Behind a robot's connector plate sit its backup cells, so the plate comes off now and then and must seal again to IP54. Design the seal. The plate is flat steel, 188 by 146 mm with 8 mm corners. It closes a window of 152 by 112 mm with 10 mm corners in the milled face of an iron box, centred on the plate. Eight M5 screws hold it. From the plate's centre they lie at ±85 by ±65 mm, at ±85 on the long centre line and at ±65 on the short one. Expect weld dust, splashes, some grease and 5 to 45 °C. We build 300 robots a year, with one seal in each.

A flat gasket suits two flat faces, and it lifts off with the plate. NBR stands the grease. I take 1 mm sheet and let the screws squeeze it by a fifth, to 0.8 mm.

The outline follows the plate and the opening follows the window, which leaves a band 18 mm wide at the ends and 17 mm along the sides. The eight holes are 6 mm, so the M5 screws pass without dragging the rubber. That leaves at least 6 mm of rubber between each hole and the window, and 5 mm to the outer edge, so the seal runs unbroken inside the screws.

It is cut by laser straight from the sheet, so it needs no die.

CAD program (FreeCAD, mm):

```python
"""Connector gasket."""

import FreeCAD as App
import Part
from FreeCAD import Vector

GASKET = 1
CLEAR = {3: 3.4, 4: 4.5, 5: 5.5, 6: 6.6, 8: 9, 10: 11, 12: 13.5}


def corners(a, b):
    return [(a, b), (-a, b), (-a, -b), (a, -b)]


def oblong(length, width, height, radius):
    """A block centred on the origin in x and y, with its upright edges rounded."""
    block = Part.makeBox(length, width, height, Vector(-length / 2, -width / 2, 0))
    upright = [e for e in block.Edges if abs(e.CenterOfMass.z - height / 2) < 1e-6]
    return block.makeFillet(radius, upright)


DOOR_W, DOOR_H = 188, 146  # connector plate
DOOR_WINDOW = (152, 112)
DOOR_BOLTS = corners(85, 65) + [(0, 65), (0, -65), (85, 0), (-85, 0)]


def pierced(shape, points, d):
    return shape.cut([Part.makeCylinder(d / 2, GASKET, Vector(x, y, 0)) for x, y in points])


def connector_gasket():
    gasket = pierced(oblong(DOOR_W, DOOR_H, GASKET, 8), DOOR_BOLTS, CLEAR[5] + 0.5)
    return gasket.cut(oblong(*DOOR_WINDOW, GASKET, 10))


result = connector_gasket()
Part.show(result)
```
